This bar spreads a valve cylinder's 6.75 kN thrust along a 350 mm door, in vacuum, for a million cycles. At its middle a 22 mm pin, ground 0.04 mm over size and pressed in, crosses it at right angles, between two yoke ears 31 mm apart, and the door leaves 17.4 mm above the bar's axis there, in a notch 45 mm long at the height of the bar's top; further out the bar lies in a 22 mm half-round trough in the door, held by two clamps that reach from 109 to 147 mm on each side, in which it must turn 2° each way during setting. Each half of the door returns 3.4 kN, centred 95 mm from the middle, and the need is 400 bars a year.

The arms are 21.92 mm, free to turn in the trough, and end at 147 mm, flush with the clamps.

The pin's bore would cut a 22 mm bar in two, so the middle swells to a 33 mm hub. At 16.5 mm radius it stays 0.9 mm under the door. Two flats, 30.6 mm apart, fit between the ears.

Bending is worst where the arm starts, 23 mm out: 3,375 × 72 / 1,034 = about 240 MPa if the bar took everything alone. The door stiffens it, and my estimate is 190 MPa beside the hub and 270 MPa in the fillet, to be proved by a cycle test. That repeats with every closing, so the hub runs into the arms through 5 mm fillets, and the steel is tempered 420 stainless.

Each arm is turned with the far end on the tailstock; flats and bore are then milled.

The model, in FreeCAD:

```python
"""Cross bar, drawn along Z with its middle at the origin; the pin runs along Y, and the door lies toward -X."""

import FreeCAD as App
import Part
from FreeCAD import Vector

EDGE = 0.5  # lead-in and edge break of turned pieces
CLAMP_PLAY = 0.08
YOKE_GAP = 31
PIN_D = 22
BAR_D, BAR_L = 22, 294
HUB_D, HUB_L, HUB_FOOT, HUB_FILLET, HUB_W = 33, 32.8, 40.6, 5, YOKE_GAP - 0.4  # the hub's fillets centre the door in its notch
ARM_D = BAR_D - CLAMP_PLAY
BAR_OUT = [(ARM_D, -BAR_L / 2, 1), (ARM_D, -HUB_FOOT / 2), (HUB_D, -HUB_L / 2), (HUB_D, HUB_L / 2), (ARM_D, HUB_FOOT / 2), (ARM_D, BAR_L / 2, 1)]


def half_section(outside):
    """The corners of a turned piece from its (diameter, z, chamfer) list, from bottom to top."""
    inside = [(0, outside[-1][1]), (0, outside[0][1])]
    ring = [(Vector(c[0] / 2, 0, c[1]), c[2] if len(c) > 2 else 0) for c in outside + inside]
    corners = []
    for k, (here, size) in enumerate(ring):
        near = (ring[k - 1][0], ring[(k + 1) % len(ring)][0])
        corners += [here + (other - here).normalize() * size for other in near] if size else [here]
    return corners


def section(outside):
    corners = half_section(outside)
    return Part.Face(Part.makePolygon(corners + corners[:1]))


def rims(piece, d, *heights):
    """The round edges of that diameter at those heights."""
    return [e for e in piece.Edges if isinstance(e.Curve, Part.Circle) and abs(2 * e.Curve.Radius - d) < 0.01 and any(abs(e.Curve.Center.z - z) < 0.01 for z in heights)]


bar = section(BAR_OUT).revolve(Vector(0, 0, 0), Vector(0, 0, 1), 360)
bar = bar.makeFillet(HUB_FILLET, rims(bar, ARM_D, -HUB_FOOT / 2, HUB_FOOT / 2))

# the hub's flats lie between the ears
bar = bar.common(Part.makeBox(2 * HUB_D, HUB_W, 2 * BAR_L, Vector(-HUB_D, -HUB_W / 2, -BAR_L)))

# pin hole, countersunk at 90 degrees from both flats
bar = bar.cut(Part.makeCylinder(PIN_D / 2, 2 * HUB_W, Vector(0, -HUB_W, 0), Vector(0, 1, 0)))
sink_r = PIN_D / 2 + EDGE
for j in (-1, 1):
    bar = bar.cut(Part.makeCone(sink_r, 0, sink_r, Vector(0, j * HUB_W / 2, 0), Vector(0, -j, 0)))

result = bar.removeSplitter()
Part.show(result)
```
